Background: the power connector of a machine-tool motor is screwed to a flat aluminium seat, and coolant must not get in under its flange.

- Seat: about 38 mm square, with an opening of 26.5 mm.
- Four round metal pads on the seat, 5 mm in diameter and 0.85 mm high, on a 27 mm square. The connector's flange comes to rest on them and is earthed there, so they must stay bare.
- An M3 screw passes through the middle of each pad.
- Connector: flange 34.9 mm square, rear shell 25.4 mm in diameter.
- IP65 against oil and coolant, 0 to 40 °C outside and warmer at the motor.
- 5,000 a year.

The pads fix the gap at 0.85 mm, so the only question in thickness is how much to squeeze. Sheet of 1 mm gives 15 %, enough for a flat seal between two faces, and the pads keep the screws from crushing it further. Ordinary sheet may come 0.2 mm thin, though, and at 0.8 mm it would not even fill the gap. The sheet must therefore be ordered at 0.95 to 1.1 mm and gauged before it is cut, which keeps the squeeze between 11 and 23 %. Nitrile stands the oil, and a flat square with holes is cut straight from the sheet.

At 37 mm the gasket covers the whole flange and still ends half a millimetre inside the seat's edge. The 27 mm opening clears the connector's shell and leaves a band nearly 4 mm wide under the flange along each side.

The four holes are 5.4 mm, so each pad has 0.2 mm all round and no rubber gets caught between pad and flange. Between a hole and the opening 2.9 mm of rubber remains.

CAD program (FreeCAD, mm):

```python
"""Power gasket."""

import FreeCAD as App
import Part
from FreeCAD import Vector

POWER_SHELL = (34.9, 27, 28.6, 25.4)
POWER_HOLE_D = 27
GASKET_T = 1
PEDESTAL_R = 3
EARTH_PAD_D = 5  # four bare pads stand through the power gasket: they set its squeeze and earth the shell


def pinwheel(u, v):
    """A point and its three quarter turns about the axis."""
    return [(u, v), (-v, u), (-u, -v), (v, -u)]


def square_pattern(spacing):
    return pinwheel(spacing / 2, spacing / 2)


POWER_GASKET = (37, POWER_HOLE_D, POWER_SHELL[1], EARTH_PAD_D + 0.4)  # width, opening, spacing and size of the holes


def square_gasket(width, opening, spacing, hole):
    plate = Part.makeBox(width, width, GASKET_T, Vector(-width / 2, -width / 2, 0))
    corners = [e for e in plate.Edges if e.BoundBox.ZLength > GASKET_T / 2]
    plate = plate.makeFillet(PEDESTAL_R + 0.5, corners)
    cutters = [Part.makeCylinder(opening / 2, GASKET_T + 2, Vector(0, 0, -1))]
    for x, y in square_pattern(spacing):
        cutters.append(Part.makeCylinder(hole / 2, GASKET_T + 2, Vector(x, y, -1)))
    return plate.cut(cutters)


sizes = POWER_GASKET

gasket = square_gasket(*sizes)

result = gasket
Part.show(result)
```
